Four small blades swing freely under a turning disc and cut the lawn. Design that disc; 20,000 a year.

Zero is the underside of the hub flange that it is screwed to, on the motor's axis, Z up.

- Hub: flange 34 mm across, spigot 12 mm across and 2.5 mm long, three M4 screws on 12.5 mm radius, with heads 3.1 mm high underneath. An M4 screw in the spigot's end has the same head.
- Blade pivots: four at 64 mm radius. Each has a brass insert to press in from above, body 6.3 x 7 mm, flange 8 x 1 mm. Its lower end must lie at Z −8.
- The blades turn just below, at Z −9. Nothing else should hang down to them.
- A fixed guard lies above; stay under Z +5.

It runs at 2,850 rpm with up to 0.3 N m. Each pivot pulls outward with 40 N. Stones, wet grass and sap are normal, and imbalance is heard at once.

Speed is no danger here: the rim runs at 23 m/s, which gives PA6-GF30 (1,360 kg/m³) a hoop stress of about 0.7 MPa. Stones and balance matter more, so I want a stiff, tough and even moulding.

The disc is 152 mm across with a 3 mm wall. Its middle is raised by 5 mm, so the hub's screw heads stay above the level of the rim's underside and can't meet the blades. The cone between also stiffens it, as does a 3 mm upstand round the edge.

At each pivot a 12 mm boss makes the wall 7 mm deep, the insert's full length. The 40 N then press on 6.3 x 7 mm, under 1 MPa on average. The insert's flange rests on the boss, so a blade can't pull it down and out.

Plastic enters at the very centre and spreads evenly, which helps balance. Drilling the 12.1 mm bore then removes the sprue.

The part in OpenSCAD (millimetres):

```openscad
// Cutting disc. Its heights are 69 more than the brief's: the underside of the hub flange lies at Z 69 here.

$fn = 96;
eps = 0.01;

DRAFT = 1;
PRESS = 0.06;

DISC_SCREW_R = 12.5;
DISC_WALL = 3;
DISC_LINE = [[0, 69], [24, 69], [46, 64], [76, 64]];
DISC_RIM = 67;
DISC_BORE = 12.1;
DISC_BEND = 6;  // inner radius of the wall's bends
BLADES = 4;
BLADE_PIVOT_R = 64;
BLADE_INSERT = [6.3, 7, 8, 1];  // body and flange, each diameter and length; each blade swings on a shoulder screw, which is tightened on the insert's lower end, not on the disc

centre = DISC_LINE[0][1];
rim = DISC_LINE[3][0];
top = DISC_LINE[3][1];
boss = top - DISC_WALL + BLADE_INSERT[1];

function lean(height, angle = DRAFT) = abs(height) * tan(angle);

// Points of an arc, its angles clockwise from +y.
function arc(c, r, from, to, steps = 8) =
    [for (k = [0:steps]) let (a = from + (to - from) * k / steps) c + r * [sin(a), cos(a)]];

module polar(radius, count, start = 0) {
    for (k = [0:count - 1])
        rotate([0, 0, start + 360 * k / count])
            translate([radius, 0, 0])
                children();
}

// A half section (radius, height): the wall under its top line, with its bends rounded, and the rim.
module disc_section() {
    fall = DISC_LINE[1] - DISC_LINE[2];
    slope = atan2(fall[1], -fall[0]);
    outer = DISC_BEND + DISC_WALL;
    upper = DISC_LINE[1] + [-outer * tan(slope / 2), -outer];
    lower = DISC_LINE[2] + [DISC_BEND * tan(slope / 2), DISC_BEND];

    polygon(concat(
        [[DISC_BORE / 2, centre]],
        arc(upper, outer, 0, slope),
        arc(lower, DISC_BEND, 180 + slope, 180),
        [
            [rim - 2.2, top],
            [rim - 2, DISC_RIM],
            [rim - 0.1, DISC_RIM],
            [rim, top],
            [rim, top - DISC_WALL]
        ],
        arc(lower, outer, 180, 180 + slope),
        arc(upper, DISC_BEND, slope, 0),
        [[DISC_BORE / 2, centre - DISC_WALL]]
    ));
}

module blade_boss() {
    sunk = 1;
    translate([0, 0, top - sunk])
        cylinder(h = boss - top + sunk, r1 = 6 + lean(sunk), r2 = 6 - lean(boss - top));
}

module insert_hole() {
    translate([0, 0, top - 4])
        cylinder(h = boss - top + 4 + eps, d = BLADE_INSERT[0] - PRESS);
    // lead-in chamfer
    mouth = (BLADE_INSERT[0] + 0.8) / 2;
    translate([0, 0, boss - 0.5])
        cylinder(h = 0.5 + eps, r1 = mouth - 0.5, r2 = mouth + eps);
}

module make_disc() {
    difference() {
        union() {
            rotate_extrude($fn = 240) disc_section();
            polar(BLADE_PIVOT_R, BLADES) blade_boss();
        }
        polar(BLADE_PIVOT_R, BLADES) insert_hole();
        polar(DISC_SCREW_R, 3, 60)
            translate([0, 0, centre - 4])
                cylinder(h = 5, d = 4.4);
    }
}

make_disc();
```
